Four removable wings per drone, 40 drones a year: 160 bushes. Each bush sits in the hull and receives a wing's 4 mm steel dowel, which sets the wing's incidence.

Datum: dowel axis at the hull's root face. The dowel enters 10 mm. A spar ahead of it, 58 mm away on the rear wings and 62 mm on the front ones, already locates the wing, and that distance varies by up to 0.8 mm either way between wings and hulls. Any wing must fit any hull.

The worst force is 162 N, square to the chord, in a hard landing. Wings go on and off daily, often by feel. The bush is potted in the hull, where the skins lie 12 mm apart and a connector starts 10 mm ahead of the axis. It must not turn in its pocket.

A round hole would fight the spar whenever the spacing is off. So the hole becomes a slot along the chord: 5.6 mm long for a 4 mm dowel, which gives 0.8 mm either way. Across the chord it is 4.1 mm, and 0.1 mm over 58 mm is only 0.1° of incidence.

Brass suits a steel dowel that slides in every day. I saw the bush from 10 × 8 mm drawn flat bar, 6 mm long, and mill the slot and its lead-in in one set-up. The bar's flats keep the slot in line with the chord in the hull's pocket.

A 0.7 mm chamfer round the mouth guides the dowel when it can't be seen. It leaves 5.3 mm of bearing length. The round dowel meets the slot's flat side along a line, so 162 N presses there with a peak of about 600 MPa, and a hard landing may mark the brass. The side walls are just under 2 mm.

The model, in OpenSCAD:

```openscad
// Pin bush.

$fn = 96;

PIN_BUSH = [10, 8, 6];
PIN_SLOT = [5.6, 4.1];
PIN_MOUTH = 0.7;

eps = 0.01;

// A slot along x, standing on z = 0, that widens from r1 to r2.
module slot(h, r1, r2) {
    x = (PIN_SLOT[0] - PIN_SLOT[1]) / 2;
    hull()
        for (side = [-1, 1])
            translate([side * x, 0, 0])
                cylinder(h = h, r1 = r1, r2 = r2);
}

// Its mouth is at the top, z = 0, and sits 0.5 mm behind the hull's root face;
// its flats clock the slot in the hull's pocket.
module pin_bush() {
    r = PIN_SLOT[1] / 2;
    difference() {
        translate([-PIN_BUSH[0] / 2, -PIN_BUSH[1] / 2, -PIN_BUSH[2]])
            cube(PIN_BUSH);
        translate([0, 0, -PIN_BUSH[2] - eps])
            slot(PIN_BUSH[2] + 2 * eps, r, r);
        translate([0, 0, -PIN_MOUTH])
            slot(PIN_MOUTH + eps, r, r + PIN_MOUTH + eps);
    }
}

pin_bush();
```
